Air has to pass from a suction chamber up to a vacuum motor on a removable deck. Design the duct between them.

Heights are from the underside of the chamber's roof.

- The roof is 4 mm thick, with a 48.8 mm hole. The duct is fixed here for good, and airtight.
- From 74 to 75 mm the duct passes a 51 mm hole in a cover.
- At 168.2 mm is a flat seat with a soft foam ring stuck to it. The ring is 53.5 mm outside, 42 mm inside and 5 mm thick, and wants squeezing by about a quarter.
- The deck must lift straight off.
- The motor's inlet is 38 mm across; the duct must not throttle it.
- Vacuum of 15 to 20 kPa, dust, -10 to 45 °C.
- 25 a year.

The load is only a slight outside pressure, so a light plastic tube is enough. PVC comes as tube and bonds well. At 25 a year it is simply turned to length.

The cover's hole allows 51 mm, so the outside is 50. With 2 mm of wall the bore is 46 mm, which gives 1,660 mm² against the inlet's 1,130.

The foot is turned down to 48.5 mm over the roof's 4 mm thickness. That leaves 0.15 mm all round for adhesive, and the step above it rests on the roof and sets the height.

The tube ends at 164.5 mm. The foam ring then has 168.2 − 164.5 = 3.7 mm, a squeeze of 26 %. Nothing is fastened at the top, so the deck comes away freely. Small bevels take the sharp edges off the outside at both ends.

CAD program (FreeCAD, mm):

```python
"""Riser."""

import math
import FreeCAD as App
import Part
from FreeCAD import Vector

LEAD_IN = 0.5
BELT_PITCH = 10
BELT_BACK = 1
PULLEY_TEETH = 30
FOAM_T = 45
PULLEY_R = PULLEY_TEETH * BELT_PITCH / (2 * math.pi)
AXLE_Z = FOAM_T + BELT_BACK + PULLEY_R
CHANNEL_H = 70
ROOF_T = 4
ROOF_TOP = AXLE_Z - CHANNEL_H / 2
ROOF_Z = ROOF_TOP - ROOF_T
WALL_T = 1.2
RISER_D = 50
RISER_BORE = 46
RISER_FOOT_D = 48.5
RING_SQUEEZED = 3.7
POST_Z = ROOF_TOP + WALL_T
POST_L = 157
DECK_T = 3
DECK_Z = POST_Z + POST_L
DECK_TOP = DECK_Z + DECK_T
BASE_RING_SEAT = 3
RISER_L = DECK_TOP + BASE_RING_SEAT - RING_SQUEEZED - ROOF_Z


def turned(*points):
    """Half the section of a round piece, from its corners (radius, height)."""
    corners = [Vector(r, 0, z) for r, z in points]
    return Part.Face(Part.makePolygon(corners + [corners[0]]))


RISER_FOOT = [(RISER_FOOT_D / 2 - LEAD_IN / 2, 0), (RISER_FOOT_D / 2, LEAD_IN / 2), (RISER_FOOT_D / 2, ROOF_T), (RISER_D / 2, ROOF_T)]

section = turned((RISER_BORE / 2, 0), *RISER_FOOT, (RISER_D / 2, RISER_L - LEAD_IN / 2), (RISER_D / 2 - LEAD_IN / 2, RISER_L), (RISER_BORE / 2, RISER_L))

result = section.revolve(Vector(0, 0, 0), Vector(0, 0, 1), 360)
Part.show(result)
```
